This duct carries a rotary evaporator's flask, turns it with 0.45 N m and leads 60 °C vapour of water, ethanol, acetone or dichloromethane to the condenser through at least 15 mm; it must drain at 10° of dip and come out by hand. Its datum is the lower face of a plastic sleeve in the hub: inside lie flats 27.4 mm apart, a 45° seat narrowing from 29.6 to 27.4 mm at 10.7 to 11.8 mm, a bore tapering to 26.2 mm at 68 mm, sprung barbs on a 25 mm circle at 81 mm, a 25.7 mm seal lip at 86.5 to 88.5 mm and the condenser's seat at 99.4 mm. Outside, a clip nut with a 32 x 3 mm thread and a 27 mm nose rests up to 36 mm from the datum, the NS 24/40 socket's wide end is at 37 mm, and the full flask's 30 N acts at 177 mm; 4,000 a year.

The bore meets hot solvent, so the duct is borosilicate glass 3.3: formed on a glass lathe, annealed, then ground on the cone and polished on the seal's track.

- **Cone:** 24 to 20 mm over 40 mm, to NS 24/40. A 15.6 mm bore at the tip meets the 15 mm asked and leaves 2.2 mm of glass.
- **Strength:** where the collar ends in a 26 mm shank with a 20.4 mm bore, bending is 30 x 189 / 1,072 = 5.3 MPa. Just above the cone it is 30 x 140 / 801 = 5.2 MPa. Both are low enough for borosilicate, but only with rounded roots, as glass cracks from sharp inner corners. So the corners where the shank meets the collar, and where the thread meets the neck and the collar, have a radius of 2 mm. The sleeve's seat leaves room for it: the rounding starts at 27.2 mm across, and the seat ends at 27.4 mm. At the bottom of the flats, where bending is about 3.4 MPa, square steps would be such corners too: they have a radius of 0.5 mm, which fits in the 0.7 mm between the steps and the sleeve's lower face.
- **Drive and latch:** a 29.4 mm collar stops on the 45° seat, and its two flats, 27 mm apart, take the torque. A 24.8 mm groove receives the barbs.
- **Bore:** it widens to 22.6 mm under the thread, to avoid a thick lump of glass. The way back narrows at 9.8°, so it still drains at 10°.
- **Upper end:** bevelled to 24.6 mm, it enters the seal's lip without catching.

CAD program (FreeCAD, mm):

```python
"""Vapour duct. z runs along its axis toward the condenser; the brief's datum, the sleeve's lower face, is at z = -90."""

import FreeCAD as App
import Part
from FreeCAD import Vector

DUCT_D, DUCT_TIP, DUCT_END, DUCT_THREAD = 26, -167, 16, (32, 3)
CONE_D, CONE_L = 24, 40  # ground joint NS 24/40, 1 in 10
DUCT_FLATS = 27
CONE = [((CONE_D - CONE_L / 10) / 2, DUCT_TIP), (CONE_D / 2, DUCT_TIP + CONE_L)]
DUCT_NECK = [(12.5, -125), (12.5, -112.5), (DUCT_THREAD[0] / 2, -109), (DUCT_THREAD[0] / 2, -92)]
SHANK = [(14.7, -90.7), (14.7, -79.2), (DUCT_D / 2, -77.5), (DUCT_D / 2, -11.5), (12.4, -9.4), (12.4, -8.2), (DUCT_D / 2, -7.7), (DUCT_D / 2, DUCT_END - 3),
         (12.3, DUCT_END)]  # a collar that stops in the sleeve, and a groove for its barbs
DUCT_IN = [(7.8, DUCT_TIP), (9.6, DUCT_TIP + CONE_L), (10, -112.5), (11.3, -105), (11.3, -92), (10.2, -80), (10.2, DUCT_END)]  # drains from a dip of 10 degrees
ROOTS, ROOT_R, STEP_R = [DUCT_NECK[1], SHANK[0], SHANK[2]], 2, 0.5  # inner corners at thread and collar, and below the flats; glass cracks from sharp ones


def turned(section):
    points = [Vector(0, r, z) for r, z in section]
    face = Part.Face(Part.makePolygon(points + points[:1]))
    return face.revolve(Vector(0, 0, 0), Vector(0, 0, 1), 360)


duct = turned(CONE + DUCT_NECK + SHANK + DUCT_IN[::-1])
duct = duct.makeFillet(ROOT_R, [e for e in duct.Edges if e.isClosed() and (round(e.Curve.Radius, 3), round(e.Curve.Center.z, 3)) in ROOTS])
for y in (DUCT_FLATS / 2, -DUCT_FLATS / 2 - 4):
    flat = Part.makeBox(DUCT_D, 4, SHANK[2][1] - SHANK[0][1], Vector(-DUCT_D / 2, y, SHANK[0][1]))
    step = [e for e in flat.Edges if abs(e.CenterOfMass.y) < DUCT_FLATS / 2 + 1 and e.CenterOfMass.z < SHANK[0][1] + 1]  # its lower edge next to the axis
    duct = duct.cut(flat.makeFillet(STEP_R, step))

result = duct
Part.show(result)
```
